A brush roller in a robot vacuum cleaner is an extruded ABS core with bristle and rubber strips slid into it lengthwise. This part finishes the end that isn't driven and carries it in its bearing.

Measured outward from the end of the core:
- Core: 18 mm across, with a 7 mm square bore (corner radius 1 mm) and four T-slots open at the end. The strips must not creep out.
- Bearing: an acetal plate with a 5.25 mm hole, from 2.8 to 10 mm. It also stops the roller endways.
- Speed 750 rpm. A jam can put 14 N sideways on this end.
- Hair winds toward the bearing, and should be held off it.
- Keep within 30 mm diameter.

The joint with the core must hold while the roller is handled for cleaning. We need 100,000 a year, and nobody will oil them.

I make plug, flange and journal as one moulding in nylon, which runs dry against the acetal plate.

The plug is 7.1 mm square at its root and 9 mm long. Its draft lets it start easily in the 7 mm bore, and the last part presses tight. In use the plate keeps it from coming out.

The flange is 24 mm across. It covers the ends of all four T-slots, so the strips stay in, and stands 3 mm proud of the core as a fence against hair. At 2.5 mm thick it leaves 0.3 mm to the bearing.

The journal is 5 mm across and reaches to 10 mm, so it fills the bearing's length. A 14 N load acts 3.9 mm from the flange and gives 55 N mm, under 5 MPa even though the journal is hollow. The core holes, 3.6 mm in the plug and 2 mm in the journal, keep the walls near 1.5 mm, so the journal doesn't sink out of round.

The part in build123d (millimetres):

```python
"""Idle cap."""

from functools import cache
from math import radians, tan
from build123d import *

DRAFT = 0.6
CORE_BORE = 7


def grow(height, draft=DRAFT):
    """What a drafted face gains over that height."""
    return abs(height) * tan(radians(draft))


def polygon(*corners):
    """A flat outline; a third number rounds that corner."""
    with BuildSketch(mode=Mode.PRIVATE) as sketch:
        Polygon(*[c[:2] for c in corners], align=None)
        for corner in (c for c in corners if len(c) > 2):
            fillet(sketch.vertices().sort_by_distance((*corner[:2], 0))[0], corner[2])
    return sketch.face()


def rect(x0, x1, y0, y1, r=0):
    return polygon(*[(x, y, r) if r else (x, y) for x, y in ((x0, y0), (x1, y0), (x1, y1), (x0, y1))])


def centred(w, h, r=0, at=(0, 0)):
    return rect(at[0] - w / 2, at[0] + w / 2, at[1] - h / 2, at[1] + h / 2, r)


def prism(sketch, z0, z1, draft=DRAFT):
    """The sketch at z0, drawn up or down to z1 and narrowing on the way."""
    face, way = sketch if sketch.normal_at().Z > 0 else -sketch, (0, 0, abs(z1 - z0))
    solid = Solid.extrude_taper(face, way, draft) if draft else Solid.extrude(face, way)
    return Pos(0, 0, z0) * (solid if (solid.center().Z > 0) == (z1 > z0) else solid.mirror(Plane.XY))


def pin(at, d, z0, z1, draft=0):
    """A round that is d across at z1 and widens toward z0 by its draft."""
    base = Plane((*at, z0), x_dir=(1, 0, 0), z_dir=(0, 0, z1 - z0))
    if not draft:
        return Solid.make_cylinder(d / 2, abs(z1 - z0), base)
    return Solid.make_cone(d / 2 + grow(z1 - z0, draft), d / 2, abs(z1 - z0), base)


def turned(*points, at=(0, 0)):
    """A section of (radius, height) points, turned about Z."""
    return Pos(*at) * Solid.revolve(Plane.XZ * polygon(*points), 360, Axis.Z)


def cut(*solids):
    add(list(solids), mode=Mode.SUBTRACT)


CAP_R, CAP_FLANGE = 12, 2.5


def roller_cap():
    """A square plug for the core, and a flange that keeps hair off the bearings."""
    add([prism(centred(CORE_BORE + 0.1, CORE_BORE + 0.1, 1), 0, -9), turned((0, 0), (CAP_R, 0), (CAP_R, CAP_FLANGE - 0.8), (CAP_R - 0.8, CAP_FLANGE), (0, CAP_FLANGE))])


@cache
def make_idle_cap():
    with BuildPart() as cap:
        roller_cap()
        add(turned((0, CAP_FLANGE), (2.5, CAP_FLANGE), (2.5, 9.5), (2, 10), (0, 10)))
        cut(pin((0, 0), 3.6, -9, 1, DRAFT), pin((0, 0), 2, 1, 8.4))
    return cap.part


result = make_idle_cap()
```
